- A stub shaft on a robot's lower arm, on which the levelling linkage's plate swings through 126°. Distances are from the arm's machined seat.
- Arm: recess Ø220, with a bore Ø65, 10 mm deep, in its middle. Nine M16 screws pass through the arm here into the elbow's reducer. They stand on Ø180, in threes 20° apart about 90°, 210° and 330°, and must clamp shaft and arm together.
- Plate's hub: from 59 to 149 mm. It holds two tapered roller bearings, 60 × 95 × 23 mm, back to back, with inner rings 2 mm inside each end.
- Locknut M55 × 2, 13 mm high; the cap leaves 15 mm beyond the hub.
- A lip seal for a 70 mm shaft lies from 52 to 59 mm.
- After an over-travel hit with the arm upright, 6.8 kN m of bending at the nearer bearing must leave it straight.
- Yearly need: 150.

The hit sets the strength. On the Ø60 bearing seat, 32 × 6800 / (π × 0.06³) gives 320 MPa. Quenched and tempered 42CrMo4 yields at about 500 MPa in bar of this size, so the shaft is turned from it; the journal is induction hardened and ground.

A Ø216 flange, 20 mm thick, seats the nine M16 heads. An 8 mm pilot of Ø64.9 centres it in the arm. From the flange a short Ø124 collar and a cone lead down to Ø70, which spreads the bending while the screw heads stay clear.

The Ø70 length carries the seal and ends in the shoulder for the first bearing, 61 mm from the seat. The corner between this shoulder and the Ø60 seat has a 1 mm radius, for the hit puts 320 MPa on the shaft just there: in a sharp corner the hardened skin could crack, and a grinding wheel cannot cut one. The bearing's own corner, 1.5 mm, clears the radius. The Ø60 seat is 85 mm long, 1 mm short of the bearings' span, so the nut clamps the inner rings. The tip ends 1 mm inside the cap's room.

CAD program (build123d, mm):

```python
"""Elbow shaft.

z = 0 is the arm's seat, and the shaft points to -Z: the brief's distances run toward -Z, and its angles clockwise as seen from +Z.
ARM_SEAT, PLATE_IN, PLATE_OUT and HUB_IN count from the robot's middle plane.
"""

import math
from collections import namedtuple
from build123d import *

def polar(radius, angle, centre=(0, 0)):
    return centre[0] + radius * math.cos(math.radians(angle)), centre[1] + radius * math.sin(math.radians(angle))


def clusters(diameter, middles, count, step):
    return [polar(diameter / 2, middle + step * (k - (count - 1) / 2)) for middle in middles for k in range(count)]


Holes = namedtuple("Holes", "spots top side d depth kind spot frame", defaults=(None, Plane.XY))
Seat = namedtuple("Seat", "at top side d depth lead through frame", defaults=(1, False, Plane.XY))
Slot = namedtuple("Slot", "spots top side d depth lead frame", defaults=(0.5, Plane.XY))
PITCH = {3: 0.5, 4: 0.7, 5: 0.8, 6: 1, 8: 1.25, 10: 1.5, 12: 1.75, 14: 1.5, 16: 2, 20: 1.5, 24: 3, 30: 2, 35: 1.5, 55: 2}
CLEAR = {3: 3.4, 4: 4.5, 5: 5.5, 6: 6.6, 8: 9, 10: 11, 12: 13.5, 16: 17.5}
REGISTER = 0.1
Pivot = namedtuple("Pivot", "bore outside width cup back front boss shank seal thread nut nut_high cover circle dome room")
ROD_PIVOT = Pivot(40, 68, 19, 14.5, 60, 65, 50, 48, 62, 35, 52, 9, 112, 92, 68, 12)  # bearing 32008 to ISO 355, locknut KMK7
ELBOW_PIVOT = Pivot(60, 95, 23, 17.5, 85, 91, 90, 70, 85, 55, 75, 13, 146, 128, 110, 15)  # bearing 32012 to ISO 355, locknut KMK11
CONE_SUNK = 2
RELIEF_WIDTH, RELIEF_DEPTH = 3, 1.4
SHOULDER_RADIUS = 1  # where the bearings' seat meets its shoulder; the bearing's own corner, 1.5, clears it
ARM_SEAT = 205
PLATE_IN = 294
PLATE_OUT = PLATE_IN + ROD_PIVOT.boss
HUB_IN = PLATE_OUT + 10 - ELBOW_PIVOT.boss  # the hub's bearings stand wide apart, against the tilt of an over-travel hit
Reducer = namedtuple("Reducer", "case spigot circle output output_spots output_screw cord")
ELBOW_REDUCER = Reducer(360, 284, 318, 250, clusters(180, (90, 210, 330), 3, 20), 16, 140)
ELBOW_FLANGE, ELBOW_FLANGE_THICK, ELBOW_PILOT = 216, 20, 65


def outline(corners):
    """A sketch through corners (x, y) or (x, y, radius)."""
    with BuildSketch() as sketch:
        Polygon(*[c[:2] for c in corners][::1 if sum(a[0] * b[1] - a[1] * b[0] for a, b in zip(corners, [*corners[1:], corners[0]])) > 0 else -1], align=None)
        for c in corners:
            if len(c) > 2 and c[2]:
                fillet(sketch.vertices().sort_by_distance((*c[:2], 0))[0], c[2])
    return sketch.sketch


def slotted(start, end, width):
    """A strip with round ends about two points."""
    with BuildSketch() as sketch:
        SlotCenterPoint([(a + b) / 2 for a, b in zip(start, end)], end, width)
    return sketch.sketch


def slab(sketch, start, end, draft=0, edge=0, frame=Plane.XY, mode=Mode.ADD):
    """Extrudes a sketch from one level of the frame to another; it narrows by the draft, and its last edge is rounded."""
    solids, way = [], Vector(0, 0, end - start)
    for face in sketch.faces():
        solid = Solid.extrude(face.moved(Pos(Z=start)), way)
        if draft:
            solid = solid.draft([f for f in solid.faces() if abs(f.normal_at().Z) < 0.5], Plane((0, 0, start), z_dir=way), draft)
        if edge:
            solid = solid.fillet(edge, solid.edges().group_by(Axis.Z)[-1 if end > start else 0])
        solids.append(solid.moved(frame.location))
    return add(solids, mode=mode)


def broken(profile):
    """A turned profile (radius, z), (radius, z, chamfer) or (radius, z, 0, rounding) as corners of an outline."""
    points = []
    for before, here, after in zip([profile[-1], *profile], profile, [*profile[1:], profile[0]]):
        size = here[2] if len(here) > 2 else 0
        points += [tuple(h + (o - h) * size / math.dist(here[:2], other[:2]) for h, o in zip(here[:2], other)) for other in (before, after)] if size else [here[:2] + here[3:]]
    return points


def spun(section, frame=Plane.XY, mode=Mode.ADD):
    """Revolves a half section (radius, z) about the frame's Z."""
    return add(Solid.revolve((Plane.XZ * section).face(), 360, Axis.Z).moved(frame.location), mode=mode)


def turned(profile, frame=Plane.XY, mode=Mode.ADD):
    return spun(outline(broken(profile)), frame, mode)


def mouths(feature):
    """Where each hole or seat opens, with Z out of the metal."""
    spots = [feature.at] if isinstance(feature, Seat) else feature.spots
    return [feature.frame.location * Pos(*spot, feature.top) * Rot(90 - 90 * feature.side, 0, 0) for spot in spots]


def drilled_depth(holes):
    return holes.depth + {"tap": 2.5 * PITCH.get(holes.d, 0), "ream": 2}.get(holes.kind, 0)


def slot_room(slot):
    """What the cutter takes out, with the lead-in."""
    with BuildPart(mode=Mode.PRIVATE) as room:
        for width, depth, draft in ((slot.d, slot.depth, 0), (slot.d + 2 * slot.lead, slot.lead, 45)):
            slab(slotted(*slot.spots, width), slot.top, slot.top - slot.side * depth, draft, frame=slot.frame)
    return room.part


def cut(*features):
    """Drills holes, and sinks seats and slots. A blind hole ends in the drill's point."""
    tools = {Seat: [], Slot: [], Holes: []}
    for f in features:
        r = f.d / 2
        if isinstance(f, Slot):
            tools[Slot].append(slot_room(f))
            continue
        if isinstance(f, Seat):
            foot = [(r, f.lead - f.depth), (r + f.lead, -f.depth)] if f.through and f.lead else [(r, -f.depth)]
            profile = [(0, 0), (r + f.lead, 0), *[(r, -f.lead)] * bool(f.lead), *foot, (0, -f.depth)]
        else:
            core, deep = r - PITCH[f.d] / 2 if f.kind == "tap" else r, drilled_depth(f)
            mouth = [(0, f.spot[1]), (f.spot[0] / 2, f.spot[1]), (f.spot[0] / 2, 0), (r, 0)] if f.spot else [(0, 0), (r, 0)]
            thread_end = [(r, -f.depth), (core, -f.depth)] if f.kind == "tap" else []
            profile = [*mouth, *thread_end, (core, -deep), (0, -deep - (0 if "through" in f.kind else 0.6 * core))]
        tool = Solid.revolve((Plane.XZ * outline(profile)).face(), 360, Axis.Z)
        tools[type(f)] += [tool.moved(place) for place in mouths(f)]
    for group in filter(None, tools.values()):
        add(group, mode=Mode.SUBTRACT)


def turned_piece(profile, *features):
    with BuildPart() as piece:
        turned(profile)
        cut(*features)
    return piece.part


def threaded_end(d, shoulder, length):
    """A thread that runs from its tip, toward +Z, to a relief at the shoulder."""
    root = d / 2 - RELIEF_DEPTH
    return [(0, shoulder - length), (d / 2, shoulder - length, 1.5), (d / 2, shoulder - RELIEF_WIDTH), (root, shoulder - RELIEF_WIDTH), (root, shoulder)]


def journal(pivot, shoulder):
    """The end of a pin that carries two bearings and their locknut."""
    end = shoulder - (pivot.boss - 2 * CONE_SUNK - 1)
    return [*threaded_end(pivot.thread, end, pivot.nut_high + 4), (pivot.bore / 2, end, 1), (pivot.bore / 2, shoulder, 0, SHOULDER_RADIUS)]


ELBOW_SHOULDER = ARM_SEAT - HUB_IN - CONE_SUNK
ELBOW_SHAFT = [*journal(ELBOW_PIVOT, ELBOW_SHOULDER), (ELBOW_PIVOT.shank / 2, ELBOW_SHOULDER, 1), (ELBOW_PIVOT.shank / 2, -46), (62, -28), (62, -ELBOW_FLANGE_THICK),
               (ELBOW_FLANGE / 2, -ELBOW_FLANGE_THICK, 2), (ELBOW_FLANGE / 2, 0, 1), ((ELBOW_PILOT - REGISTER) / 2, 0), ((ELBOW_PILOT - REGISTER) / 2, 8, 1), (0, 8)]
ELBOW_SHAFT_HOLES = Holes([(x, -y) for x, y in ELBOW_REDUCER.output_spots], -ELBOW_FLANGE_THICK, -1, CLEAR[16], ELBOW_FLANGE_THICK, "through")

result = turned_piece(ELBOW_SHAFT, ELBOW_SHAFT_HOLES)
```
